This shelf carries the power board in a round robot base and holds the upper edges of its plastic covers. Datum: floor under the base's centre, y to the rear.

- Four M6 posts at (±148, 108) and (±148, 166); their tops are 218 up.
- Board 164 x 116, centred at (0, 130); M3 holes at ±77, ±53 and 0, ±53 from its centre.
- Front cover: M4 threads at x ±256, 204 up, in rib faces at y = 3.
- Rear cover: one M4 screw 35 degrees each side of the rear, 204 up, nearly level.
- Covers' inner radius: 267. Back the rear one against knocks.
- Charging contacts' carrier: its back is at y = 251 and its top 216 up, with M4 screws at x ±43, 205 up. Docking puts 100 N inward on each.
- Battery hold-down, 193.5 high, x ±138: must slide out rearward underneath.

Cables for the board need tying points in front and behind. 300 a year.

One sheet can do all these jobs if its edge is the backing and its ears are the fixings. I laser-cut and bend it from 2 mm DC01 steel and zinc plate it.

The wings run out to a radius of 265.5 and the tail to y = 265, so a knocked cover meets steel after 1 to 2 mm. Two arms reach forward outside x = ±225 to the front cover's screws. Six ears, 16 wide, turn down to the screws: the front pair has clearance holes, the others take clinch nuts, as nobody can hold a nut behind them.

The carrier's ears are the loaded ones. The screw sits 14 below the sheet's middle, so 100 N gives 100 x 14 / 10.7 = 131 MPa, under the 200 or so that this sheet stands.

A front flange 220 wide and two rear tabs carry slots for cable ties. They end 196 up, 2.5 over the battery hold-down. Clinched standoffs hold the board.

CAD program (CadQuery, mm):

```python
"""Board shelf. z = 0 is its underside, 218 above the floor; x and y are from the base's centre."""

import math
import cadquery as cq

SIDES = (1, -1)  # the robot's left, then its right
FORWARD = ((1, 0, 0), 90)
REARWARD = ((1, 0, 0), -90)
ABOVE = cq.Vector(0, 0, 1)
CLEAR = {3: 3.4, 4: 4.5, 5: 5.5, 6: 6.6, 8: 9}  # clearance holes, ISO 273 medium
SHEET = 2  # thickness
BEND_R = 2
CLINCH = {3: (4.2, 6.3, 1.5), 4: (5.4, 7.9, 2)}
TIE_SLOT, TIE_PITCH = (6, 3), 8  # a cable tie passes through two slots side by side


def pair(x, y=0):
    return [(x, y), (-x, y)]


def four(x, y, about=(0, 0)):
    return [(about[0] + i * x, about[1] + j * y) for j in (-1, 1) for i in SIDES]


WALL = 3
BASE_R, BASE_WIDEST = 270, 226.5
SKIRT = [(520, 258), (250, 240), (22, 190)]  # radius and end heading of each arc, from the widest line down
STAY_R = BASE_R - WALL - 1.5  # the shelf's edge backs the rear cover against a knock
RIB_T = 10
SEAM_RIB_Y = -2
RIB_SCREW_X, RIB_SCREW_Z = 256, 204
EAR_W, COVER_EAR_ANGLES, COVER_EAR_DIP, COVER_EAR_BED = 16, (-35, 35), 2.5, 0.25
PLATE_Z = 78
PLATE_T = 8
PLATE_TOP = PLATE_Z + PLATE_T
BASE_POST_L = 132
SHELF_POSTS = [*pair(148, 108), *pair(148, 166)]
SHELF_Z = PLATE_TOP + BASE_POST_L
DECK_OPENING_Y = 130
STANDOFF_D = 4.2
POWER_BOARD_AT = (0, DECK_OPENING_Y)
POWER_BOARD_HOLES = [*four(77, 53), (0, -53), (0, 53)]
DOCK_Y = 259
DOCK_FACE = (100, 76, 8)
DOCK_BACK, DOCK_SCREW_X, DOCK_SCREW_ZS = DOCK_Y - DOCK_FACE[2], 43, (205, 150)  # the upper screws are on the shelf's ears, which end over the battery hold-down; the lower ones are not on this shelf
DOCK_SCREWS = [p for z in DOCK_SCREW_ZS for p in pair(DOCK_SCREW_X, z)]
DOCK_STAY_W = 50
BOARD_SHELF, SHELF_ARM_X = (110, 62, 200), 225  # half width of the tongue, front and back
LACING_H, LACING_TAB_W = 24, 36
FRONT_TIES = {"patch": -66, "battery": -46, "driver": -29, "lidar": -14, "floor": 0, "navigation": 20, "sonar": 35, "serial": 49, "bus": 63, "right brake": 77, "left brake": 91}  # x on the board shelf's flanges
REAR_TIES = {"dock": -66, "socket": -82, "sensors": 74}
REAR_TAB_X, SIDE_TIES = 74, [(94, 100), (94, 165)]
LACING_Z = SHELF_Z - 12


def strip(workplane, points, half):
    """A strip with one bend, whose middle line has its corner and ends at the points; it reaches half its width each way."""
    start, corner, end = [cq.Vector(*point) for point in points]
    way, turned = (corner - start).normalized(), (end - corner).normalized()
    across, turned_across = [ABOVE.cross(w) * (SHEET / 2) for w in (way, turned)]
    setback = (BEND_R + SHEET / 2) * math.tan(way.getAngle(turned) / 2)
    (a, b, c, d), (e, f, g, h) = [
        [
            point.toTuple()[:2]
            for point in (
                start + across * side,
                corner - way * setback + across * side,
                corner + turned * setback + turned_across * side,
                end + turned_across * side,
            )
        ]
        for side in SIDES
    ]
    return (
        workplane.moveTo(*a)
        .lineTo(*b)
        .tangentArcPoint(c, relative=False)
        .lineTo(*d)
        .lineTo(*h)
        .lineTo(*g)
        .tangentArcPoint(f, relative=False)
        .lineTo(*e)
        .close()
        .extrude(half, both=True)
    )


def shifted(points, by):
    return [(x + by[0], y + by[1]) for x, y in points]


BOARD_SCREWS = shifted(POWER_BOARD_HOLES, POWER_BOARD_AT)


def cover_seats(inset):
    """Where the two screws pass the rear cover, square to its skin; z points out."""
    flank = SKIRT[0][0]
    return [
        cq.Location((0, 0, 0), (0, 0, 1), angle)
        * cq.Location((0, BASE_R - flank, BASE_WIDEST), (1, 0, 0), -90 - COVER_EAR_DIP)
        * cq.Location((0, 0, flank - inset))
        for angle in COVER_EAR_ANGLES
    ]


def tie_slots(workplane, places):
    """For bundles that run along the workplane's y."""
    slots = [(x + side * TIE_PITCH / 2, y) for x, y in places for side in SIDES]
    return workplane.pushPoints(slots).slot2D(*TIE_SLOT, 90).extrude(SHEET, both=True)


def shelf_ears():
    """The place of the screw in each of the board shelf's ears, with z out: for the front cover, the rear cover and the contact carrier."""
    front = [cq.Location((x, SEAM_RIB_Y + RIB_T / 2, z), *FORWARD) for x, z in pair(RIB_SCREW_X, RIB_SCREW_Z)]
    dock = [cq.Location((x, DOCK_BACK, z), *REARWARD) for x, z in DOCK_SCREWS[:2]]
    return front + cover_seats(WALL + COVER_EAR_BED) + dock


def slab(width, end, length):
    """A piece of sheet that reaches back to y = end."""
    return cq.Workplane(origin=(0, end - length / 2, 0)).rect(width, length).extrude(SHEET)


(tongue, front, back), neck = BOARD_SHELF, 8
ears = [cq.Plane(cq.Location((0, 0, -SHELF_Z)) * seat * cq.Location((0, 0, -SHEET / 2))) for seat in shelf_ears()]

shelf = (
    cq.Workplane()
    .circle(STAY_R)
    .extrude(SHEET)
    .intersect(slab(2 * BASE_R, back - neck, back - 3 * neck))
    .cut(slab(2 * SHELF_ARM_X, front + neck, back))
    .union(slab(2 * DOCK_SCREW_X, DOCK_BACK - 2 * neck, back - front))
    .union(slab(DOCK_STAY_W, STAY_R - 0.5, back - front))
    .edges("|Z")
    .filter(lambda edge: abs(edge.Center().x) < RIB_SCREW_X)
    .fillet(5)
    .cut(cq.Workplane().pushPoints(SHELF_POSTS).circle(7 / 2).extrude(SHEET))
)

for x, y, half in ((0, front + SHEET / 2, tongue), *((x, y, LACING_TAB_W / 2) for x, y in pair(REAR_TAB_X, back - SHEET / 2))):
    section = [(POWER_BOARD_AT[1], SHEET / 2), (y, SHEET / 2), (y, SHEET - LACING_H)]
    shelf = shelf.union(strip(cq.Workplane("YZ", origin=(x, 0, 0)), section, half))

shelf = shelf.cut(tie_slots(cq.Workplane(), SIDE_TIES))
for y, ties in ((front, FRONT_TIES), (back, REAR_TIES)):
    places = [(x, LACING_Z - SHELF_Z) for x in ties.values()]
    shelf = shelf.cut(tie_slots(cq.Workplane("XZ", origin=(0, y, 0)), places))

for k, seat in enumerate(ears):
    out = cq.Vector(seat.zDir.x, seat.zDir.y, 0).normalized()
    rise, lean = SHEET / 2 - seat.origin.z, -seat.zDir.z / seat.zDir.dot(out)
    section = [(-70 if k > 1 else -20, rise), (lean * rise, rise), (-lean * EAR_W / 2, -EAR_W / 2)]
    shelf = shelf.union(strip(cq.Workplane(cq.Plane(seat.origin, out, out.cross(ABOVE))), section, EAR_W / 2))
    hole_d = CLINCH[4][0] if k > 1 else CLEAR[5]
    shelf = shelf.cut(cq.Workplane(seat).circle(hole_d / 2).extrude(SHEET, both=True))

# for self-clinching M3 standoffs
shelf = shelf.cut(cq.Workplane().pushPoints(BOARD_SCREWS).circle(STANDOFF_D / 2).extrude(SHEET))

result = shelf
```
